Carry the servo motor that turns a robot's base, and let its belt be tensioned.

Datum: motor axis, upright; x lies along the belt. The motor hangs below the part: 80 mm square flange, pilot Ø70, four screw holes for M6 on a 90 mm circle at 45°, 2.9 kg, screws put in from the motor's side. Above are two cast ledges, 78 mm apart, with M5 threads at x = ±18, y = ±45.5, reached from below. The shaft and its pulley stand up between the ledges.

The belt transmits 250 N at peak and needs about ±2 mm of adjustment. The screws are tightened with the belt taut, through the base's open underside. It is dry inside. We build 1,000 arms a year.

A flat plate between motor and ledges does the whole job. I cut it by laser from 6 mm aluminium, slots included, then bore the Ø70 pilot and tap the M6 holes, because those two set the motor's position and a laser edge is too coarse for a pilot.

Adjustment is in the plate and not in the casting: four slots, 5.5 mm wide, let it slide 2 mm each way along the belt. They lie at y = ±45.5, clear of the motor's 80 mm body, so a driver reaches the heads from below.

The outline is 82 × 102 mm with 7 mm corners, which leaves 2.75 mm outside the slots. Friction alone holds the setting. Four M5 at only 5 kN each and a friction of 0.1 resist 2,000 N, four times the pull even if pretension doubles the belt's 250 N. The 6 mm thickness gives each M6 one diameter of thread.

CAD program (CadQuery, mm):

```python
"""Motor plate J1. The slots let the motor slide to tension its belt."""

import cadquery as cq

CLEAR = {5: 5.5}
LEAD_IN = 0.5
pilot, pcd, screw, flange = 70, 90, 6, 6
width, height, corner = 82, 102, 7
slots = [(x, y) for x in (-18, 18) for y in (-45.5, 45.5)]
SLOT_TRAVEL = 4

machining = True

result = (
    cq.Workplane("XY")
    .rect(width, height)
    .extrude(flange)
    .edges("|Z")
    .fillet(corner)
    .faces(">Z")
    .workplane(origin=(0, 0, 0))
    .pushPoints(slots)
    .slot2D(SLOT_TRAVEL + CLEAR[5], CLEAR[5])
    .cutThruAll()
    .faces(">Z")
    .workplane(origin=(0, 0, 0))
    .hole(pilot - 0.6)
)

if machining:
    # The pilot bore, with a lead-in on the motor's side
    r = pilot / 2
    bore = (
        cq.Workplane("XZ")
        .polyline([(0, -0.01), (r + LEAD_IN, -0.01), (r, LEAD_IN), (r, flange + 0.5), (0, flange + 0.5)])
        .close()
        .revolve(360, (0, 0), (0, 1))
    )
    # The motor's screws are tapped through the plate
    result = (
        result.cut(bore)
        .faces(">Z")
        .workplane(origin=(0, 0, 0))
        .polarArray(pcd / 2, 45, 360, 4)
        .hole(screw)
    )
```
